In a welding robot's wrist, a bevel pinion is screwed to the flat output face of a small gear unit, and its depth in mesh has to be set at assembly. The part goes between the two and fills a gap of about 0.5 mm, to be matched in steps of 0.02 mm. Measured from their common axis, the output face is Ø50 mm with a Ø12 mm nose in the middle, and the pinion's back is of nearly the same size. Six M4 screws on Ø22 mm, tightened to about 6.5 kN each, pass through and carry a peak of 32 N m by friction. The space is greased, and 800 robots are built a year.

The gap calls for a flat washer whose thickness is the only thing that varies. It is laser-cut from stainless shim stock, nominally 0.5 mm thick. One outline serves every thickness, and the fitter picks the one that gives the right play.

The disc is Ø48 mm, 1 mm inside the output's edge all round, so it supports the pinion over nearly the whole face and can't stick out. The middle hole is 12.3 mm and slips over the nose, which keeps the shim in place while the pinion goes on. Six 4.5 mm holes let the screws through without touching.

Torque passes through the shim's faces by friction: 6 × 6.5 kN × 0.15 × 11 mm = 64 N m, twice the peak. The 0.15 holds for clean, dry faces only, so output, shim and pinion are degreased before they are screwed together, and the space is filled with grease afterwards. With grease between the faces, at about 0.08, 34 N m would be left, hardly more than the peak.

The part in build123d (millimetres):

```python
"""Pinion shim."""

import math
from functools import cache
from types import SimpleNamespace as Sizes
from build123d import *

CLEAR = {3: 3.4, 4: 4.5, 5: 5.5, 6: 6.6, 8: 9, 10: 11}
SHIM = 0.5  # nominal; chosen in steps of 0.02 when the bevel pair is set
WAVE = Sizes(od=74, flange=6, body=60, deep=18, out=50, face=20, nose=12, pcd=67, n=8, screw=3, out_pcd=22, out_n=6, out_screw=4, dowel_pcd=38, hub=14, hub_h=6.5, shaft=8, long=9, flat=3, ratio=50)  # size 17
UP = (Align.CENTER, Align.CENTER, Align.MIN)


def polar(r, angle):
    return r * math.cos(math.radians(angle)), r * math.sin(math.radians(angle))


def ring(pcd, n, start=0):
    return [polar(pcd / 2, start + 360 * k / n) for k in range(n)]


WAVE_OUT_HOLES = ring(WAVE.out_pcd, WAVE.out_n)


@cache
def make_pinion_shim():
    with BuildPart() as shim:
        Cylinder(WAVE.out / 2 - 1, SHIM, align=UP)
        Hole(WAVE.nose / 2 + 0.15)
        with Locations(*WAVE_OUT_HOLES):
            Hole(CLEAR[WAVE.out_screw] / 2)
    return shim.part


result = make_pinion_shim()
```
